A servo motor has to sit in line with a ball screw, with a coupling between them. Please design the spacer that joins the motor to the slide's bearing plate. All heights are from the plate's face.

- On the plate: a centring spigot of 50 mm, full size from 1 to 6.5 high, and four M5 threads on a 70 mm circle.
- The screw's end stands 25 high.
- The motor has a 50 mm pilot, 3 long, a shaft reaching 30 beyond its flange, and four 5.5 holes on the same 70 mm circle in a flange 8 thick.
- The coupling is 30 mm across and 35 long, and needs 7 mm between the shaft ends. Its clamp screws lie at 18 and 41, and are tightened from the side with a key.

Torque peaks at 3.8 N m. The motor weighs up to 1.8 kg and may hang sideways. Quantity: 80 a year.

Length follows from the shafts: 25 + 7 + 30 = 62 mm. Both ends centre on 50 mm, so one straight bore serves them. I turn the piece from 6061-T6 bar and bore right through in the first chucking, which keeps motor and screw on one axis. A 0.5 mm chamfer at each end leads the spigots in.

The outside is 84 mm. Four 5.5 mm holes on the 70 mm circle then keep 4.2 mm of metal outside and 7.2 mm inside. They run the full length, so one M5 x 80 screw at each corner clamps motor and lantern together: 8 + 62 leaves 10 mm in the plate.

Two 14 mm holes in one side, at 18 and 41 mm, let the key reach the coupling. The rest of the wall stays closed and 17 mm thick, far more than 3.8 N m needs. The piece is anodised.

The model, in build123d:

```python
"""Motor lantern."""

import itertools
import math
from build123d import *

LEFT = (-1, 0, 0)
UP = (0, 0, 1)
CUT = Mode.SUBTRACT
CLEAR = {3: 3.4, 4: 4.5, 5: 5.5, 6: 6.6, 8: 9, 10: 11, 12: 13.5}  # ISO 273, medium


def grid(*axes):
    """Every point made of the given x, y and z values."""
    return list(itertools.product(*([v] if isinstance(v, (int, float)) else v for v in axes)))


def ring(diameter, angles, z):
    return [(diameter / 2 * math.cos(math.radians(a)), diameter / 2 * math.sin(math.radians(a)), z) for a in angles]


MOTOR_SCREWS = ring(70, range(45, 360, 90), 0)  # 60 mm servo flange with a 50 pilot
LANTERN_D = 84
LANTERN_L = 62
LANTERN_INSIDE = [(25.5, LANTERN_L), (25, LANTERN_L - 0.5), (25, 0.5), (25.5, 0)]


def facing(point, way):
    return Location(Plane(point, z_dir=way))


def turned(profile, point=(0, 0, 0), way=UP, mode=Mode.ADD):
    """Revolves a profile of (radius, height) corners."""
    with BuildSketch(Plane.XZ) as section:
        Polygon(*profile, align=None)
    revolve(facing(point, way) * section.sketch, Axis(point, way), mode=mode)


def boss(points, way, diameter, length, mode=Mode.ADD):
    with Locations(*[facing(p, way) for p in points]):
        Cylinder(diameter / 2, length, align=(Align.CENTER, Align.CENTER, Align.MIN), mode=mode)


def holes(points, way, diameter, depth):
    boss(points, way, diameter, depth, CUT)


with BuildPart() as part:
    turned([(LANTERN_D / 2, 0), (LANTERN_D / 2, LANTERN_L), *LANTERN_INSIDE])
    holes(MOTOR_SCREWS, UP, CLEAR[5], LANTERN_L)
    holes(grid(0, 0, (18, 41)), LEFT, 14, LANTERN_D)  # for the key to the coupling's screws

result = part.part
```
